A robot's cover is 1.9 mm stainless sheet, too thin to carry a mast and a blower. This part lies against its underside and takes their screws.

- Datum: the mast's axis; y runs to the rear.
- Mast: M6 screws at (±31, ±18), reaching at least 6 mm below the sheet. Cables come down a 24 mm bore.
- Blower frame: M6 screws at x = ±56 and ±108, y = 133 and 173.
- Connector bracket below: M4 at (-80, -63) and (-4, -63). Cable post below: M4 at (62, 0).
- Cable gland: at (-40, 82), with a nut 23 mm across its corners.
- Room: cover sides at x = ±154, rear wall at y = 210, hatch opening from y = -89 forward.
- Loads: 3.5 kg on the mast and 6.5 kg on the blower frame, shaken at 3 g.
- 20 a year.

One plate that reaches all the screws lets mast and blower brace each other, where separate backing plates would each bend the sheet.

It is laser-cut from 6.35 mm 6061-T6, tapped and anodised. That thickness gives the M6 screws just over one diameter of thread, so every one can be driven from above without a nut.

The outline follows the loads. At the rear it is 296 mm wide, under both blower feet, and stays 6 mm off the cover's sides. Forward it narrows past the mast, to 108 mm at the connector's bracket. It ends at y = -81, 8 mm short of the hatch opening.

A 24 mm hole continues the mast's bore. A 36 mm hole leaves room to turn the gland's nut against the sheet itself, and a second one mirrors it. There is also a 72 x 56 mm window between the blower's feet.

The part in build123d (millimetres):

```python
"""Deck stiffener. Carries the mast, the blower's frame and the socket's bracket under the cover.

The mast's axis stands at (0, -137) here, so y is 137 less than in the brief. The top face, at z = 6.35, lies against the sheet.
"""

from build123d import *

T63 = 6.35
SIDES = (-1, 1)
COVER_GLAND = (-40, -55)
SOCKET_AT = (-42, -224, 440)
BRACKET_W = 108
BRACKET_SCREWS = [(SOCKET_AT[0] + s * 38, SOCKET_AT[1] + 24) for s in SIDES]
MAST_Y = -137
MAST_D = 28
MAST_WALL = 2
MAST_SCREWS = [(s * 31, t * 18) for s in SIDES for t in SIDES]
CLIP_POST = (62, 80)
UPRIGHT_X = 82
UPRIGHT_Y = 44
FOOT_SCREWS = [(s * 26, y) for s in SIDES for y in (-48, -8)]


def outline(corners):
    """A sketch through corners (x, y) or (x, y, radius)."""
    with BuildSketch() as sketch:
        Polygon(*[c[:2] for c in corners], align=None)
        for x, y, *radius in corners:
            if radius:
                fillet(sketch.vertices().sort_by_distance((x, y, 0))[0], radius[0])
    return sketch.sketch


def holes(d, places):
    """Round holes in the sketch."""
    with Locations(*places):
        Circle(d / 2, mode=Mode.SUBTRACT)


def window(xs, ys, radius):
    with Locations((sum(xs) / 2, sum(ys) / 2)):
        RectangleRounded(abs(xs[1] - xs[0]), abs(ys[1] - ys[0]), radius, mode=Mode.SUBTRACT)


def both(half):
    return -half, half


FOOT_HOLES = [(s * UPRIGHT_X + x, UPRIGHT_Y + y) for s in SIDES for x, y in FOOT_SCREWS]
MAST_HOLES = [(x, MAST_Y + y) for x, y in MAST_SCREWS]

left, right, front = SOCKET_AT[0] - BRACKET_W / 2, SOCKET_AT[0] + BRACKET_W / 2, SOCKET_AT[1] + 6
with BuildPart() as plate:
    with BuildSketch():
        add(outline([(left, front, 6), (right, front, 10), (52, -178, 10), (148, -30, 10), (148, 62, 10), (-148, 62, 10), (-148, -30, 10)]))
        window(both(36), (-12, 44), 10)
        holes(MAST_D - 2 * MAST_WALL, [(0, MAST_Y)])
        holes(36, [COVER_GLAND, (-COVER_GLAND[0], COVER_GLAND[1])])
        holes(6, MAST_HOLES + FOOT_HOLES)
        holes(4, [(CLIP_POST[0], MAST_Y), *BRACKET_SCREWS])
    extrude(amount=T63)

result = plate.part
```
